On the outside of a robot's upright, a thin code disc of 20 mm diameter spins on the motor shaft and needs a guard that also carries its sensor board; 150 a year are wanted, and a hand may push on the guard with 60 N. From the motor's axis at the upright's face, the disc lies 10.5 out, a hub ends at 11.4 and the 2 mm shaft at 14.5, while a gear of 14.7 radius turns 16.85 below, 2.2 to 5.2 out. The upright has M2 threads at 19.5 to front and rear, 5.5 above and below, and screw tips stand out 1 mm midway between each pair; the board's underside is at 14, with holes over the rear threads, and its sensor hangs 7.2 deep, from 7 to 15 rearward and 3.5 above and below, and is lowered in from above.

The guard has to span disc and gear and still give the board a firm seat, so it is a bridge: 44 × 21, 14 high, with two 5 mm legs and a 2 mm web. Milled from a 6061 block, both ends of each leg are flat and parallel, which keeps the sensor's slot in line with the disc.

The legs stand 34 apart. The gear's rim is about 26 wide where it enters below, so it turns freely between them. The web's underside is at 12, which clears the hub by 0.6, and the shaft's end passes through a 4 mm hole.

A notch in the web, open at the top, lets the sensor down into place with at least 1 mm round it. It leaves a strip 6 × 2. A 60 N push in the middle gives 30 × 12/4 = 90 MPa in bending there, about a third of the alloy's yield.

Four 2.4 holes run through the legs. Reliefs 2.5 deep in the feet clear the screw tips.

CAD program (build123d, mm):

```python
"""Encoder bridge. Guards the code disc and carries the encoder board. Origin on the motor's axis, at the upright."""

from build123d import *

BRIDGE_L, BRIDGE_W, BRIDGE_H, BRIDGE_LEG, BRIDGE_WEB = 44, 21, 14, 5, 2
BRIDGE_HOLE_Y, BRIDGE_HOLE_PITCH = 19.5, 11
NOTCH_FROM, NOTCH_DROP, NOTCH_R, SHAFT_HOLE = 5, 4.5, 1.6, 4  # way for the sensor and the shaft's end
RELIEF_DEPTH = 2.5  # in the bridge's legs, for the tips of the screws that hold the motor's strap inside the upright
M2_CLEAR = 2.4
BASE = (Align.CENTER, Align.CENTER, Align.MIN)


def grid(pitches, y=0):
    """The four corners of a rectangular hole pattern."""
    return [(i * pitches[0] / 2, y + j * pitches[1] / 2) for j in (1, -1) for i in (-1, 1)]


def row(count, pitch):
    return [(k - (count - 1) / 2) * pitch for k in range(count)]


BRIDGE_HOLES = grid((2 * BRIDGE_HOLE_Y, BRIDGE_HOLE_PITCH))
STRAP_HOLES = [(y, 0) for y in row(2, 2 * BRIDGE_HOLE_Y)]
BRIDGE_SPAN = BRIDGE_L - 2 * BRIDGE_LEG

with BuildPart() as bridge:
    with BuildSketch():
        RectangleRounded(BRIDGE_L, BRIDGE_W, 1)
        with Locations(*BRIDGE_HOLES):
            Circle(M2_CLEAR / 2, mode=Mode.SUBTRACT)
        Circle(SHAFT_HOLE / 2, mode=Mode.SUBTRACT)
    extrude(amount=BRIDGE_H)
    with Locations(*STRAP_HOLES):
        Cylinder(M2_CLEAR / 2, RELIEF_DEPTH, align=BASE, mode=Mode.SUBTRACT)
    Box(BRIDGE_SPAN, BRIDGE_W, BRIDGE_H - BRIDGE_WEB, align=BASE, mode=Mode.SUBTRACT)
    with BuildSketch():
        with Locations((NOTCH_FROM, -NOTCH_DROP)):
            RectangleRounded(BRIDGE_SPAN / 2 - NOTCH_FROM, BRIDGE_W, NOTCH_R, align=(Align.MIN, Align.MIN))
    extrude(amount=BRIDGE_H, mode=Mode.SUBTRACT)

result = bridge.part
```
